The rolls of our mill are lowered into two window frames, so each needs a removable top that ties its posts together. Measure from the middle of the window, which is 820 mm long and 110 thick.

- Each post ends in a shoulder, with a tenon 20 high from 410 to 440. M16 threads stand at 473, 34 either side of the centre line.
- Below, two bronze ways take M6 screws at 130 and 390, front and rear. The front one needs grease at 85.
- On top, 60 above the shoulders, lies a 35 mm profile rail, centred 295 to the front, with five M8 screws at 80 pitch. A guide post takes M10 screws at 27.25 front and 28.75 rear, 27 outward of the centre line.

Each tenon pulls outward with 45 kN, 90 on overload. Gear thrust lifts the top by 38 kN, 181 off the middle. A crane takes it off. Two a mill, 120 a year, left and right.

What matters here is holding the posts together without trapping the rolls. The cap is S235 plate, 110 x 60 x 1010, flame cut, annealed and then milled, so that it stays flat under the rail and the ways.

Two cross grooves drop over the tenons. Their outer flanks have only 0.05 mm of play and take the pull. The grooves are 20.3 deep, so the cap sits on the shoulders. On overload the 39.7 mm above them see 21 MPa of tension and 90,000 x 30/28,900 = 93 MPa of bending.

Four sunk M16 screws hold it against the gears' lift, which bends it with 38 x 0.29 x 0.65/0.95 = 7.5 kN m, or 114 MPa. A 5 mm hole feeds the front way from a nipple thread on top. The guide post's threads are on both sides, so one cap fits either frame. At 50 kg it needs the M16 thread for an eye bolt.

The part in build123d (millimetres):

```python
"""Frame cap."""

import math
from functools import cache
from build123d import *

SIDES = (-1, 1)
ROLL_Z = 1075
NIP = 2
NIP_MIN = 0.5
FRAME_IN, FRAME_T, FRAME_HALF, FRAME_TOP = 480, 110, 505, 1285
FRAME_X = FRAME_IN + FRAME_T / 2
WINDOW_HALF, WINDOW_H = 410, 300
WINDOW_TOP = ROLL_Z + WINDOW_H / 2
CAP_T = FRAME_TOP - WINDOW_TOP
TENON_W = 30
TENON_H = 20
CAP_GROOVE, CAP_GROOVE_H = (WINDOW_HALF - 0.3, WINDOW_HALF + TENON_W + 0.05), TENON_H + 0.3
CAP_BOLTS = [(x, y) for x in (-34, 34) for y in (-473, 473)]
WAY_SCREWS = [(0, y) for y in (-390, -130, 130, 390)]
WAY_FEED = (0, -85)
GREASE_HOLE = 5
G1, G12, G14, G18 = (33.25, 2.309), (20.96, 1.814), (13.16, 1.337), (9.73, 0.907)  # pipe threads: diameter, pitch
TRACK_Y = -295
TRACK_SCREWS = [(0, 80 * k) for k in range(-2, 3)]
ROD_SIZE = (16, 1.5)
GUIDE_POST_X = 522
GUIDE_FOOT_SCREWS = [(40, -28), (40, 28)]
GUIDE_Y = (NIP - NIP_MIN) / 2  # the middle of the shut nip
PITCH = {4: 0.7, 5: 0.8, 6: 1, 8: 1.25, 10: 1.5, 12: 1.75, 16: 2, 20: 2.5}
CORE = {4: 3.3, 5: 4.2, 6: 5, 8: 6.8, 10: 8.5, 12: 10.2, 16: 14, 20: 17.5, ROD_SIZE: 14.5, G18: 8.8, G14: 11.8, G12: 19, G1: 30.9}  # tap drills
CLEAR = {4: 4.5, 5: 5.5, 6: 6.6, 8: 9, 10: 11, 12: 13.5, 16: 17.5, 20: 22}
COUNTERBORE = {4: 8, 5: 10, 6: 11, 8: 14, 10: 18, 12: 20, 16: 26}
ADD, CUT = Mode.ADD, Mode.SUBTRACT
UP = (Align.CENTER, Align.CENTER, Align.MIN)
TO = {"+x": Rot(0, 90, 0), "-x": Rot(0, -90, 0), "+y": Rot(-90, 0, 0), "-y": Rot(90, 0, 0), "+z": Rot(0, 0, 0), "-z": Rot(180, 0, 0)}
ORIGIN = [(0, 0, 0)]


def on(point, way="+z", spin=0):
    """A place at point, with its z along way."""
    return Pos(*point) * TO[way] * Rot(0, 0, spin)


def span(size):
    """From and to: a pair as it is, a number about zero."""
    return sorted(size) if isinstance(size, (tuple, list)) else (-size / 2, size / 2)


def width(pair):
    return pair[1] - pair[0]


def middle(pair):
    return (pair[0] + pair[1]) / 2


def at_z(z, points):
    return [(x, y, z) for x, y in points]


def shifted(points, du, dv):
    return [(u + du, v + dv) for u, v in points]


def block(x, y, z, mode=ADD):
    x, y, z = span(x), span(y), span(z)
    with Locations((middle(x), middle(y), middle(z))):
        Box(width(x), width(y), width(z), mode=mode)


def boss(d, length, way="+z", points=ORIGIN, mode=ADD):
    with Locations(*[on(p, way) for p in points]):
        Cylinder(d / 2, length, align=UP, mode=mode)


def drill(d, depth, way="+z", points=ORIGIN):
    boss(d, depth, way, points, CUT)


def thread_of(size):
    """Diameter and pitch of a metric size; fine and pipe threads are given so."""
    return size if isinstance(size, tuple) else (size, PITCH[size])


def tap(size, depth, way, points):
    """Blind tapped holes, drilled three pitches deeper than the thread."""
    d, pitch = thread_of(size)
    drill(d, depth, way, points)
    drill(CORE[size], math.ceil(depth + 3 * pitch), way, points)


def counterbore(m, depth, way, points):
    """Clearance holes for cap screws whose heads lie 1 under the face."""
    drill(CLEAR[m], depth, way, points)
    drill(COUNTERBORE[m], m + 1, way, points)


@cache
def make_frame_cap():
    with BuildPart() as cap:
        block(FRAME_T, 2 * FRAME_HALF, (0, CAP_T))
        for s in SIDES:  # the outer flanks of these grooves tie the posts together
            block(FRAME_T, [s * y for y in CAP_GROOVE], (0, CAP_GROOVE_H), CUT)
        counterbore(16, CAP_T, "-z", at_z(CAP_T, CAP_BOLTS))
        tap(6, 14, "+z", at_z(0, WAY_SCREWS))
        tap(8, 18, "-z", at_z(CAP_T, shifted(TRACK_SCREWS, 0, TRACK_Y)))
        tap(10, 22, "-z", [(s * (GUIDE_POST_X + x - FRAME_X), GUIDE_Y + y, CAP_T) for x, y in GUIDE_FOOT_SCREWS for s in SIDES])
        tap(16, 28, "-z", [(0, 0, CAP_T)])  # for an eye bolt
        drill(6, 10, "-z", at_z(CAP_T, [WAY_FEED]))  # M6 for the front way's nipple
        drill(GREASE_HOLE, CAP_T, "+z", at_z(0, [WAY_FEED]))
    return cap.part


result = make_frame_cap()
```
